Please design the metal link inside a plug-in jumper. Fitters use these jumpers to set a control transformer to 24 or 48 V, and they may plug one in either way round.

The datum is the front face of the transformer's cover, midway between two sprung forks that stand 6.0 mm apart. The link passes through two openings of 3.2 × 1.2 mm in the cover. The forks' noses wait 3.4 to 3.9 mm behind the datum. They are set for a 1.0 mm blade, on which each of the four tines presses with about 8 N. Behind the noses the forks are 1.8 mm wide inside, down to 13.8 mm.

In front of the datum, a plastic grip is moulded round the link: 11.2 mm wide, 8.7 mm high and 4 mm thick. It must cover the metal by at least 1 mm and must not pull off. The link carries 1.3 A in warm cabinet air. Quantity: 60,000 a year.

Since the forks supply the spring, the link only has to conduct and keep its shape. Brass strip of 1.0 mm does both and is already the thickness the forks want. I blank it flat, as a symmetrical U that fits either way round, and tin it.

The blades are 2.8 mm wide, which leaves 0.2 mm each side in the cover's openings. They carry 1.3 A / 2.8 mm² = 0.5 A/mm². They reach 8 mm behind the cover's face, at least 4.1 mm past the forks' noses, and their 0.8 mm corner radii help them find the openings.

The head is 8.8 mm wide and ends 7 mm in front of the cover, so the grip covers it by 1.2 mm at the sides and 1.7 mm at the top. Pulling the jumper takes about 4 × 8 N × 0.3 = 10 N. Plastic fills the top 1.5 mm of the bay between the blades and a 1 mm deep notch in each side. The pull therefore bears on about 5 mm² of edge, at only 2 MPa.

The model, in build123d:

```python
"""Jumper bridge."""

from build123d import *

BLADE_T = 1


def both_sides(half):
    """A whole outline from its right half; a corner is (x, y) or (x, y, radius)."""
    return half + [(-x, *rest) for x, *rest in reversed(half)]


BRIDGE = both_sides([(1.6, 1.5, 0.5), (1.6, -8, 0.8), (4.4, -8, 0.8), (4.4, 3), (3.4, 3), (3.4, 4.5), (4.4, 4.5), (4.4, 7, 0.5)])


def outline(corners):
    """A face through corners, rounded where they have a radius."""
    with BuildSketch() as sketch:
        Polygon(*[c[:2] for c in corners], align=None)
        for x, y, *radius in corners:
            if radius:
                fillet(sketch.vertices().sort_by_distance((x, y, 0))[0], radius[0])
    return sketch.sketch


with BuildPart() as bridge:
    with BuildSketch():
        add(outline(BRIDGE))
    extrude(amount=BLADE_T / 2, both=True)

result = bridge.part
```
